Chips, dust and coolant must stay out of a rail carriage's ends, with no more than 1.5 N of drag at each.

Datum: x outward from the plastic cap's outer face, y from the rail's middle, z from the carriage's underside.
- Rail: sides at y ±10 from z 6.1 to 10.9, waist at y ±7.1 from z 1.4 to 5.0, foot sloping from there out to y ±10 at z -0.4, top 14.2 wide at z 12.9, and ball grooves of 2.04 radius centred at y ±10.04, z 5.36 and 12.24.
- The seal is carried by a 1 mm steel plate on the cap, cut back 1.7 mm from the rail and 0.9 mm inside the cap's 42 x 24 outline, from which draft takes 0.1 mm a side at the outer face.
- Screw heads 5 mm wide at y ±18.5, z 8.8 and a grease fitting 9.2 mm wide at z 19.4 must bear on bare steel.
- Two bottom seals press on its back from y ±8.15 to 11.4, just above the underside.
- Users may stack a second scraper in front and need it located.

Greasy, up to 70 °C; 200,000 a year.

Nitrile rubber withstands grease and 70 °C. Moulding it straight onto the steel plate, phosphated and coated with a bonding agent, bonds the two and needs no assembly.

The lip follows the rail's section above the carriage's underside, grooves included, with 0.2 mm of interference. It stands free for 2 mm, is about 0.75 mm thick and bevels to 0.35 mm at the edge. A groove round it, out to 1.7 mm from the rail, lets it flex. I estimate 1.1 to 1.4 N of drag, to be tested.

Two ridges in the opening continue the bottom seals' section up to the lip, so the sealing line doesn't break at the corners.

The block is 2.75 mm thick, and the lip stands 0.75 mm proud. Notches, 10 mm wide at the fitting and 5.4 mm at the screws, bare the steel for the heads. Two 2 mm pips locate an added scraper. The outline stays 0.1 mm inside the cap's 42 x 24, and so is flush with its drafted outer face.

The model, in build123d:

```python
"""End seal."""

import math
from build123d import *

RAIL_W, RAIL_H, RAIL_WAIST = 20, 17.5, 14.2
RAIL_FOOT, RAIL_NECK, RAIL_HEAD = 4.2, (6, 9.6), (10.7, 15.5)  # heights of the foot's edge, the waist and the head's side
MOUNTED_H, GAP = 30, 4.6  # top and underside of the carriage above the rail's base
HEIGHT, RAIL_TOP = MOUNTED_H - GAP, RAIL_H - GAP
BALL_D, GROOVE_R, CONTACT = 3.969, 2.04, 45  # the maker sets the preload by the balls' grade, in steps of microns
ROW_Z, ROW_PITCH = 8.8, 6.8  # middle between the two rows, and their distance
LENGTH = 50.5
EDGE = 1
BREAK = 0.3
REBATE_H = 1.8
SCREW_HOLE = 2.7
HEAD_ROOM = 5.4
LEG_SCREW_Y = 18.5
CAP_W = 42
CAP_H = 24
PORT_Z = HEIGHT - 6
SEAL_T, SEAL_INSET, NOTCH_W = 2.75, 0.1, 10
PIP_Y, PIP_Z, PIP_D, PROUD = 15.6, 14, 2, 0.75  # pips and lip stand proud of the seal's face
LIP_X, LIP_GRIP, LIP_TIP = 1.5, 0.2, 0.35  # the lip stands free from LIP_X, and the rail bends its edge back by LIP_GRIP
LIP_ROOM, LIP_ROOT, LIP_FACE = 0.25, 1, 0.75  # from the rail to its root, inside and outside, and to where its bevel starts
LIP_RELIEF = 1.7  # from the rail to the rim of the groove round the lip
CARRIER_T, RIM, PORT_HOLE = 1, 0.8, 6.2
STRIP_T = 0.5
TAIL_OUT = 11.4
WIPER_Y, WIPER_BEVEL = 8.15, 0.9  # the lip's edge, which the rail's foot lifts by about 0.25
WIPER_ROOT_Y = 10.6
WIPER_T = 0.7
SOLE_Z = 0.15
STRIP_Z = REBATE_H - STRIP_T
SIDES = (1, -1)
HALVES = LOADED, BACK = [Rot(0, 0, a) for a in (0, 180)]
LEG_SCREWS = [(s * LEG_SCREW_Y, ROW_Z) for s in SIDES]
OFF_Y, OFF_Z = ((GROOVE_R - BALL_D / 2) * f(math.radians(CONTACT)) for f in (math.cos, math.sin))
GROOVES, RAIL_GROOVES = ([(s * (RAIL_W / 2 + way * OFF_Y), ROW_Z + k * (ROW_PITCH / 2 + way * OFF_Z)) for s in SIDES for k in SIDES]
                         for way in (-1, 1))


def rail_section(play, grooved=True):
    """The rail's section, grown by play."""
    side, waist = RAIL_W / 2, RAIL_WAIST / 2
    half = [(0, 0), (side, 0), (side, RAIL_FOOT), *[(waist, h) for h in RAIL_NECK], *[(side, h) for h in RAIL_HEAD], (waist, RAIL_H), (0, RAIL_H)]
    with BuildSketch() as section:
        Polygon(*[(y, h - GAP) for y, h in half], align=None)
        mirror(about=Plane.YZ)
        if grooved:
            with Locations(*RAIL_GROOVES):
                Circle(GROOVE_R, mode=Mode.SUBTRACT)
        offset(amount=play, kind=Kind.INTERSECTION)
    return section.sketch


def rail_taper(*stations):
    """A solid through the rail's section, grown by a play at each x."""
    with BuildPart() as taper:
        for x, play in stations:
            with BuildSketch(Plane.YZ.offset(x)):
                add(rail_section(play))
        loft(ruled=True)
    return taper.part


def end_outline(inset=0):
    """The outline that cap, seal and carrier share."""
    with BuildSketch() as outline:
        with Locations((0, CAP_H / 2)):
            Rectangle(CAP_W - 2 * inset, CAP_H - 2 * inset)
        chamfer(outline.vertices().group_by(Axis.Y)[-1], EDGE)
    return outline.sketch


def notches(port_w, screw_w):
    """Open slots from the edge to the grease port and to both end screws."""
    with BuildSketch() as slots:
        with Locations((0, CAP_H)):
            SlotCenterToCenter(2 * (CAP_H - PORT_Z), port_w, rotation=90)
        with Locations((0, ROW_Z)), GridLocations(CAP_W, 0, 2, 1):
            SlotCenterToCenter(CAP_W - 2 * LEG_SCREW_Y, screw_w)
    return slots.sketch


def carrier_outline():
    with BuildSketch() as outline:
        add(end_outline(SEAL_INSET + RIM))
        RectangleRounded(RAIL_W + 2 * LIP_RELIEF, 2 * (RAIL_TOP + LIP_RELIEF), 2, mode=Mode.SUBTRACT)
        add(notches(PORT_HOLE, SCREW_HOLE), mode=Mode.SUBTRACT)
        offset(amount=-CARRIER_T / 2)  # in and out again rounds the corners
        offset(amount=CARRIER_T / 2)
    return outline.sketch


def wiper_blade(length):
    """A rib, and the long lip that reaches in from it and lies on the rail's foot"""
    top = SOLE_Z + WIPER_T
    with BuildPart() as blade:
        with BuildSketch(Plane.YZ):
            Polygon((WIPER_Y, top), (WIPER_Y, top - LIP_TIP), (WIPER_Y + WIPER_BEVEL, SOLE_Z), (TAIL_OUT, SOLE_Z), (TAIL_OUT, STRIP_Z),
                    (WIPER_ROOT_Y, STRIP_Z), (WIPER_ROOT_Y, top), align=None)
        extrude(amount=length / 2, both=True)
    return blade.part


def seal_opening():
    """Wide behind, and narrowing to the lip's edge. Two ridges carry the bottom seals' blades on to the lip."""
    with BuildPart() as opening:
        add(rail_taper((0, LIP_ROOM), (LIP_X, LIP_ROOM), (SEAL_T + PROUD, -LIP_GRIP)))
        with Locations(*HALVES):
            add(wiper_blade(LENGTH), mode=Mode.SUBTRACT)
    return opening.part


with BuildPart() as seal:
    with BuildSketch(Plane.YZ):
        add(end_outline(SEAL_INSET))
    extrude(amount=SEAL_T)
    chamfer(seal.edges().group_by(Axis.X)[-1], BREAK)
    with BuildSketch(Plane.YZ.offset(LIP_X)):  # groove that frees the lip
        add(rail_section(LIP_RELIEF, grooved=False))
    extrude(amount=SEAL_T, mode=Mode.SUBTRACT)
    lip = rail_taper((LIP_X, LIP_ROOT), (SEAL_T, LIP_FACE), (SEAL_T + PROUD, LIP_TIP - LIP_GRIP))
    add(split(lip, Plane.XY.offset(SEAL_INSET), mode=Mode.PRIVATE))
    add(seal_opening(), mode=Mode.SUBTRACT)
    with BuildSketch(Plane.YZ.offset(SEAL_T)), Locations((0, PIP_Z)), GridLocations(2 * PIP_Y, 0, 2, 1):
        Circle(PIP_D / 2)
    extrude(amount=PROUD, taper=5)
    with BuildSketch(Plane.YZ.offset(CARRIER_T)):  # nipple and screw heads bear on the bare carrier
        add(notches(NOTCH_W, HEAD_ROOM))
    extrude(amount=SEAL_T + PROUD, mode=Mode.SUBTRACT)
    with BuildSketch(Plane.YZ):
        add(carrier_outline())
        with Locations((0, PORT_Z)):
            Circle(PORT_HOLE / 2)
        with Locations(*LEG_SCREWS):
            Circle(SCREW_HOLE / 2)
    extrude(amount=CARRIER_T, mode=Mode.SUBTRACT)

result = seal.part
```
